Each of 2,000 electric motors a year must show its type, ratings and serial number for life. The place for them is a smooth band along the side of the painted aluminium housing, 180 mm long and 50 mm wide. The band is crowned to a radius of 95 mm about the shaft over its middle 46 mm, and ribs begin beyond it. The housing warms to about 90 °C, and it is splashed and wiped down. Nothing may pierce the housing wall, and the motor's side may not grow by more than 1 mm.

With no holes allowed, the plate is glued, so it has to follow the band closely. Flat, a 33 mm wide plate would stand 33² / (8 x 95) = 1.4 mm off a 95 mm radius at its edges, and the glue would peel there. It is therefore rolled to the crown, with an inside radius of 95.03 mm that leaves 0.03 mm for the glue.

The material is 0.3 mm aluminium 5052, laser-cut and painted. It stands the heat and wiping, rolls easily and adds only a third of a millimetre to the motor's side.

At 74 x 33 mm it gives room for the data. Paint alone would show none of it, so each motor's type, ratings and serial number are laser-marked through the dark grey paint, down to the bare metal, before the plate is glued on. The marks stand out bright, and wiping can't take them off as it could ink. The plate covers 20° of the crown's 28°, which leaves some freedom in placing it without reaching the flatter edges of the band.

The part in CadQuery (millimetres):

```python
"""Rating plate."""

import math
import cadquery as cq

HALF = 95  # radius of the band's crown about the shaft, whose axis is z here
GLUE = 0.03
RATING_PLATE = (74, 33, 0.3)

RATING_PLATE_ARC = math.degrees(RATING_PLATE[1] / (HALF + GLUE + RATING_PLATE[2] / 2))

length, _, thickness = RATING_PLATE
r = HALF + GLUE
# Each motor's data are laser-marked through the paint only, so they have no shape here
plate = (
    cq.Workplane("XZ")
    .moveTo(r, 0)
    .rect(thickness, length, centered=False)
    .revolve(RATING_PLATE_ARC, (0, 0), (0, 1))
)

result = plate
```
